- One of the long members between the end discs of a wafer dryer's rotor; it also guides the cassette. The same part serves an upper and a lower place on the left side.
- Datum: the inside corner where the cassette runs, and the front disc's inner face.
- Discs 211.5 mm apart; the bar is welded to both.
- The cassette needs a face under its foot or flange edge and one beside it, at right angles. It slides in from the front, 0.5 mm low, and ends 5.5 mm short of the rear disc.
- Room: 21 mm beneath the foot, 13 mm up its side.
- Worst load, lower place: 880 N from the cassette, spread along the bar, plus the bar's own pull at 137 mm radius and 2,000 rpm.
- Rinse water must get out past it. Acid traces, 80 °C.
- 200 a year.

Cold-drawn 316L flat, 31.75 x 9.525 mm, fits the room with little to remove and has a least yield of 310 MPa away from the welds. One milled step makes both running faces: a shoulder 20 mm from the outer edge and a lip 3.2 mm thick and 11.75 mm high.

The bar's own mass is the larger load. Ten 13.5 mm holes cut it from 381 to 272 g, so it pulls 0.272 x 0.137 x 209² = 1,630 N and not 2,280 N. They also drain the rinse water. Only 3.25 mm of metal is left between a hole and the outer edge, and as much to the shoulder; I estimate a local 270 MPa there, still to be tested.

At the front, both faces start 1.5 mm low and rise over 4.5 mm, which lifts the cassette by the 0.5 mm it needs. At the rear, the lip stops 16.5 mm short of the disc to let the welding torch in.

The model, in build123d:

```python
"""Left support bar.

The origin is the bar's outer corner, on the front disc's inner face; the datum corner lies at x = 20, y = 3.2.
"""

from build123d import *

CAGE_L = 211.5
EDGE = 0.5
BAR_W, BAR_T = 31.75, 9.525
SHOULDER_W, LIP_T, LIP_ROOT_R, LIP_SETBACK = 20, 3.2, 1.5, 16.5
RAMP_L, RAMP_DEPTH = 4.5, 1.5
BAR_HOLE_D, BAR_HOLE_PITCH, BAR_HOLES = 13.5, 19.2, 10
LEFT, RIGHT = 1, -1
side = LEFT

with BuildPart() as bar:
    with BuildSketch() as section:
        corners = [(0, 0), (BAR_W, 0), (BAR_W, LIP_T), (SHOULDER_W, LIP_T), (SHOULDER_W, BAR_T), (0, BAR_T)]
        Polygon(*corners, align=None)
        fillet(section.vertices().sort_by_distance((SHOULDER_W, LIP_T))[0], LIP_ROOT_R)
        chamfer(section.vertices().group_by(Axis.X)[-1], EDGE)
    extrude(amount=CAGE_L)
    for z, depth in ((0, RAMP_DEPTH), (2 * RAMP_L, -RAMP_DEPTH)):  # the ramp that leads the cassette in
        with BuildSketch(Plane.XY.offset(z)), Locations((SHOULDER_W - depth, LIP_T - depth)):
            RectangleRounded(BAR_W, BAR_W, LIP_ROOT_R, align=Align.MIN)
    loft(mode=Mode.SUBTRACT)
    with Locations((SHOULDER_W, 0, CAGE_L - LIP_SETBACK)):  # room for the torch at the plate
        Box(BAR_W, BAR_T, LIP_SETBACK, align=Align.MIN, mode=Mode.SUBTRACT)
    with BuildSketch(Plane.XZ):
        with Locations((SHOULDER_W / 2, CAGE_L / 2)), GridLocations(0, BAR_HOLE_PITCH, 1, BAR_HOLES):
            Circle(BAR_HOLE_D / 2)
    extrude(amount=-BAR_T, mode=Mode.SUBTRACT)
    if side == RIGHT:
        mirror(about=Plane.XZ, mode=Mode.REPLACE)

result = bar.part
```
